A kettle's lid has a thin metal skin on top and a moulded tray beneath. This part joins them and forms the visible rim. Heights are from the collar's top face, positions from the lid's axis.

- Skin: 0.5 mm steel dome, top at +18.2, falling 15 mm to its edge at radius 46.7 mm, with a level ridge to the rear. The edge turns down, and three tabs 6 mm wide, at front and sides, can be folded under.
- Button's cup: oval, 29.5 x 20.1 mm, upright through the centre. Its flange lies on the skin, and two screws draw it down to the tray.
- Tray: an upright wall at about 38 mm radius supports this part. Three buttresses, 5.4 mm apart, end 43 mm back.
- Lifting plunger: 6.3 mm, upright, 29.8 mm out and 25 degrees off the front, 3.5 mm stroke. Its spring pushes up with 6 N at +9.1. A toe 3.4 mm wide points outward from its foot, with its top at -3.5 when the lid is shut.

The jug's shoulder is 101 mm across, with its top at -1.4. The open lid stops with its tail against the handle. Steam; 200,000 a year.

Steel 0.5 mm thick dents and has a sharp edge, so the carrier backs it all over and buries that edge. It is a PP moulding 2 mm thick that follows the skin's underside. A groove takes the turned-down edge, and three slots 6.4 mm wide pass the tabs, which fold under and need no glue.

The rim reaches a 49.5 mm radius and nearly covers the jug's shoulder. At the rear it runs out 3.5 mm further as a tail, which meets the handle when the lid is open. Three ribs behind the buttresses pass that blow on to the tray.

A slotted tube hangs from the underside to guide the plunger. Its bore is 6.55 mm at the top and widens slightly downward, so it leaves the mould. The closed top seats the spring. The centre hole, 29.6 x 20.2 mm, fits closely round the button's cup.

The part in CadQuery (millimetres):

```python
"""Lid carrier. Heights count from the table under the kettle: the collar's top face is at z = 213.4. The lid's axis is z, and its front points to +x."""

from math import exp, hypot, radians, sqrt, tan
import cadquery as cq

SHEET, WALL = 0.5, 2.0  # stainless skins and mouldings
TOP_Z = 212
COLLAR_LEDGE = 207.7
CROWN_Z = 231.6
DOME_R = 79
RIDGE_W = 19
LID_R = 49.5
LID_TAIL = 3.5
TAIL_R = 30
RIM_W = 2.8
BUTTON_A = 13.3
BUTTON_B = 8.6
BUTTON_Z = 235.8
CARRIER_T = 2
TRAY_Z = 199
SKIN_EDGE = 1.5
SKIN_TABS = (-90, 0, 90)
SKIN_TAB_W = 6
BUTTRESS_X = -43
BUTTRESS_PITCH = 5.4
LID_HOLE = 1.5
CUP_Z = 216
PLUNGER_R = 29.8
PLUNGER_TURN = 25
PLUNGER_D = 6.3
TOE_R = 39.3
TOE_W = 3.4
TOE_H = 2.2
POP_Z = 206
POP_L = 16.5
RIM_Z = TOP_Z + 0.4
DECK_Z = TRAY_Z + WALL


def at_plunger(body):
    """Moves a body from the z axis to the plunger's axis, with its x pointing outward."""
    return body.translate((PLUNGER_R, 0, 0)).rotate((0, 0, 0), (0, 0, 1), PLUNGER_TURN)


def post(d, root, tip, draft=0.7):
    """A drafted boss or hole, d across at its tip."""
    root_r = d / 2 + abs(tip - root) * tan(radians(draft))
    return (
        cq.Workplane("XZ")
        .polyline([(0, root), (root_r, root), (d / 2, tip), (0, tip)])
        .close()
        .revolve(360, (0, 0, 0), (0, 1, 0))
    )


def dome(x, y):
    """Height of the lid: a dome, with a ridge that runs back to the handle."""
    sag = lambda r: r * r / (2 * DOME_R) + r ** 4 / (8 * DOME_R ** 3)
    ridge = sag(x) * exp(-abs(y / RIDGE_W) ** 3) if x < 0 else 0
    return CROWN_Z - sag(hypot(x, y)) + ridge


def under_dome(depth=0.0):
    """All that lies deeper than depth under the lid's outer face."""
    def point(x, y):
        normal = cq.Vector(dome(x - 0.5, y) - dome(x + 0.5, y), dome(x, y - 0.5) - dome(x, y + 0.5), 1).normalized()
        return cq.Vector(x, y, dome(x, y)) - normal * depth

    ribs = [
        cq.Edge.makeSpline([point(x, y) for y in range(-57, 58, 6)], parameters=list(range(20)))
        for x in range(-60, 61, 10)
    ]
    skin = cq.Solid.makeLoft([cq.Wire.assembleEdges([rib]) for rib in ribs]).Faces()[0]
    return cq.Workplane(obj=cq.Solid.extrudeLinear(skin, cq.Vector(0, 0, -90)))


def lid_plan(grow=0.0, tail=LID_TAIL):
    """The lid's egg-shaped outline, as a tall prism."""
    back = LID_R + tail - TAIL_R
    c = (LID_R - TAIL_R) / back
    s, big, small = sqrt(1 - c * c), LID_R + grow, TAIL_R + grow
    return (
        cq.Workplane("XY", origin=(0, 0, 190))
        .moveTo(-big * c, big * s)
        .threePointArc((big, 0), (-big * c, -big * s))
        .lineTo(-back - small * c, -small * s)
        .threePointArc((-back - small, 0), (-back - small * c, small * s))
        .close()
        .extrude(60)
    )


def tab_room(inner, outer, wide):
    """Upright block at the skin's tab on +x, from inner to outer of its edge."""
    middle = LID_R - RIM_W + (inner + outer) / 2
    return cq.Workplane("XY", origin=(middle, 0, TRAY_Z)).box(
        outer - inner, wide, CROWN_Z - TRAY_Z, centered=(True, True, False)
    )


def plunger_bore():
    return at_plunger(post(PLUNGER_D + 0.25, DECK_Z, POP_Z + POP_L, 0.5))


def toe_slot():
    """Passes the plunger's toe, from the plunger's axis outward."""
    length = TOE_R - PLUNGER_R
    return at_plunger(
        cq.Workplane("XY", origin=(0, 0, COLLAR_LEDGE + TOE_H + 0.4))
        .center(length / 2, 0)
        .rect(length, TOE_W + 0.4)
        .extrude(-14, taper=-0.6)
    )


carrier = lid_plan().intersect(under_dome(SHEET)).cut(under_dome(SHEET + CARRIER_T))
carrier = carrier.cut(
    cq.Workplane("XY", origin=(0, 0, CUP_Z))
    .ellipse(BUTTON_A + LID_HOLE, BUTTON_B + LID_HOLE)
    .extrude(BUTTON_Z - CUP_Z)
)

# groove for the skin's edge
groove = lid_plan(0.1 - RIM_W, 1.5).cut(lid_plan(-RIM_W - SKIN_EDGE, 1.5)).cut(under_dome(SKIN_EDGE + 0.05))
carrier = carrier.cut(groove)
for angle in SKIN_TABS:
    carrier = carrier.cut(tab_room(-0.9, 0.2, SKIN_TAB_W + 0.4).rotate((0, 0, 0), (0, 0, 1), angle))

# flat rim
carrier = carrier.intersect(
    cq.Workplane("XY", origin=(0, 0, RIM_Z)).box(120, 120, 30, centered=(True, True, False))
)

# bear on the tray's buttresses
carrier = carrier.union(
    cq.Workplane("XY", origin=(BUTTRESS_X - 3, 0, CROWN_Z - SHEET - CARRIER_T + 0.3))
    .rarray(1, BUTTRESS_PITCH, 1, 3)
    .rect(6, 1.7)
    .extrude(-3.4, taper=0.5)
)

# a slotted tube guides the plunger and seats its spring
tube = at_plunger(post(PLUNGER_D + 2.7, CROWN_Z, DECK_Z + 0.8, 0.5)).intersect(under_dome(SHEET + CARRIER_T / 2))
carrier = carrier.union(tube).cut(plunger_bore()).cut(toe_slot())

result = carrier
```
